- A belt guard is pushed on horizontally, past an upright motor shaft. Its floor therefore has an open slot, 36.6 mm wide, with a round end centred on the shaft. This part stays on the machine and shuts that slot.
- Datum: the shaft's axis and the workshop floor.
- Shaft: 28.575 mm diameter. The motor, too, is mounted by moving it sideways toward the machine.
- Motor plate: 12.7 mm thick, its back 127 mm from the axis. A notch in its top edge, 76.4 mm wide and 433 to 441 mm up, receives the part.
- The guard's floor slides over it with its underside 441 mm up.
- A light half ring, 66 mm outside diameter, hangs below it round the shaft.
- It carries no other load. Paint must not jam the guard.
- Make 40 a year.

What is wanted is a lid for a slot, fixed at one end and open toward the motor. It is a flat strip, laser-cut from S235 plate, welded into the motor plate's notch and painted.

The strip is 127 mm long, from the back of the motor plate to the shaft's axis. It ends there in a half-round cut of 36.6 mm diameter, so the motor's shaft can come in from the side. The round end of the guard's slot completes the circle and leaves 4 mm round the shaft.

At 76 mm wide it fits the notch with 0.2 mm a side and laps the slot by almost 20 mm on each edge. It also gives the 66 mm half ring a full seat. The corners at the free end are rounded to 4 mm.

The notch is 8 mm deep. Plate of 6.35 mm leaves 1.65 mm below the guard for paint and sliding; the next stock size, 7.94 mm, would leave 0.06 mm.

The part in build123d (millimetres):

```python
"""Guard tongue. Stays on the motor plate, and shuts the slot in the guard's floor; the motor's shaft stands at the origin, and z = 0 is the tongue's underside, 433 mm above the workshop floor"""

from build123d import *

PLATE_1_4 = 6.35
PLATE_1_2 = 12.7
BRACKET_X = 376
MOTOR_PLATE_T = PLATE_1_2
CHEEK_X1 = BRACKET_X - MOTOR_PLATE_T
MOTOR_H = 114.3
MOTOR_SHAFT_D = 28.575
MOTOR_X = BRACKET_X + MOTOR_H
GUARD_SLOT = MOTOR_SHAFT_D + 8
TONGUE_W = 76
TONGUE_T = PLATE_1_4

with BuildPart() as tongue:
    with BuildSketch() as outline:
        Rectangle(MOTOR_X - CHEEK_X1, TONGUE_W, align=(Align.MAX, Align.CENTER))
        Circle(GUARD_SLOT / 2, mode=Mode.SUBTRACT)
        fillet(outline.vertices().group_by(Axis.X)[-1], 4)
    extrude(amount=TONGUE_T)

result = tongue.part
```
